To find the zero of a robot's last axis, a sprung 3 mm pin is pushed down by a dial gauge until its tip drops into a notch; this part guides the pin and houses its spring. Heights count from the machined seat on the wrist casting, upward positive. A 5 mm thick holder lies on the seat, and holder and casting both have a 10 mm reamed hole on the pin's axis. The notched face is at −10 mm; the pin's tip piece, 4.6 mm across and 6 mm long, must rest 1 mm clear of it. The spring, 4.5 mm across, works between 1 and 7.5 mm, under a 6.97 mm collar on the pin that reaches up to 12.2 mm, and a cap with M12 × 1 thread closes everything down to the holder. Oil mist and splashes occur; 600 a year.

The reading is only as good as the pin's guidance, so the sleeve locates itself in the casting and not just in the holder. Its lower 3 mm, turned to 9.97 mm, enters the casting's reamed hole. The next 5 mm is 10.045 mm across and pressed into the holder, as far as a shoulder where the 12 mm thread begins.

The lower end at −3 mm follows from the stack below it: 6 mm of tip and 1 mm of air above the face at −10 mm.

Inside, a 3.02 mm bore, 4 mm long, guides the pin with 0.02 mm of play. From 1 mm upward the bore widens to 7 mm. Its step is the spring's seat, and its wall guides the collar, so the pin is held at two places and cannot tilt much.

The sleeve ends at 10.5 mm, with M12 × 1 outside for the cap. Stainless 303 turns cleanly and will not rust onto the pin.

The model, in FreeCAD:

```python
"""Short gauge sleeve."""

import FreeCAD as App
import Part
from FreeCAD import Vector

LEAD = 0.5
PRESS = 0.045

GAUGE_PILOT = 10
SHORT_GAUGE_GAP = 10
HOLDER = (46, 22, 5)
GAUGE_THREAD = (12, 1)
SLEEVE_TOP = 10.5
SPRING_SEAT = 1
TIP_LENGTH = 6
TIP_CLEAR = 1


def sleeve_end(gap):
    return TIP_LENGTH + TIP_CLEAR - gap


def gauge_sleeve(gap):
    """It is located in the casting's reamed hole, and guides the pin down to its tip with 0.02 of play."""
    end = sleeve_end(gap)
    pilot = (GAUGE_PILOT - 0.03) / 2
    press = (GAUGE_PILOT + PRESS) / 2
    head = GAUGE_THREAD[0] / 2
    outer = [
        (pilot - LEAD, end),
        (pilot, end + LEAD),
        (pilot, 0),
        (press, 0),
        (press, HOLDER[2]),
        (head - LEAD, HOLDER[2]),
        (head, HOLDER[2] + LEAD),
        (head, SLEEVE_TOP - LEAD),
        (head - LEAD, SLEEVE_TOP),
    ]
    inner = [
        (3.02 / 2, end),
        (3.02 / 2, SPRING_SEAT),
        (7 / 2, SPRING_SEAT),
        (7 / 2, SLEEVE_TOP),
    ]
    points = [Vector(r, 0, z) for r, z in inner + outer[::-1]]
    profile = Part.Face(Part.makePolygon(points + points[:1]))
    return profile.revolve(Vector(0, 0, 0), Vector(0, 0, 1), 360)


result = gauge_sleeve(SHORT_GAUGE_GAP)
Part.show(result)
```
